- Joins the two ends of a wafer dryer rotor on its light side, and serves there as a counterweight of about 8,500 g·mm.
- Datum: spin axis, midway between the ends.
- The end pieces, a dish and a ring, face each other 159 mm apart. Both are flat out to radius 111.5 mm, then curve away from each other with a 9 mm radius, to beyond radius 119 mm.
- The heads of the drive bolts reach radius 100 mm on the same line, at the dish.
- Welded at both ends; no gaps that hold water.
- Turns at up to 2,000 rpm, in deionised water and nitrogen at 20 to 60 °C.
- 200 a year.

A counterweight does most per gram far from the axis, so the strut is centred at radius 111.5 mm, right where the dish and ring begin to curve. Its ends are cut to those 9 mm radii. A square end would leave a wedge of up to 1.5 mm at the outer edge for the weld to fill.

The section is 10 mm radially by 6 mm. That gives 76 g, and 76 × 111.5 = 8,500 g·mm. It runs from radius 106.5 to 116.5 mm, clear of the bolt heads.

At 2,000 rpm it pulls 0.076 × 0.1115 × 209² = 370 N. As a beam resting on its ends it sees 370 × 159 / 8 = 7.4 N·m, or 74 MPa on 100 mm³, against a 170 MPa yield.

Laser cutting from 6 mm 316L plate makes the outline and both curved ends in one step, with no bending.

The model, in CadQuery:

```python
"""Strut. Flat, with x from the spin axis and y from the middle of the cage."""

import cadquery as cq

OUTER_R = 120.5
SPUN_T = 3
SPUN_R = 3 * SPUN_T  # outside radius of rim and lip
DISH_H = 10
CAGE_H = 159  # between dish and ring
STRUT_W, STRUT_T, STRUT_R = 10, 6, 111.5

spun = (
    cq.Workplane("XY")
    .rarray(1, CAGE_H + 2 * DISH_H, 1, 2)
    .rect(2 * OUTER_R, 2 * DISH_H)
    .extrude(STRUT_T / 2, both=True)
    .edges("|Z")
    .fillet(SPUN_R)
)

strut = (
    cq.Workplane("XY")
    .center(STRUT_R, 0)
    .rect(STRUT_W, CAGE_H + 2 * SPUN_R)
    .extrude(STRUT_T / 2, both=True)
    .cut(spun)
)

result = strut
```
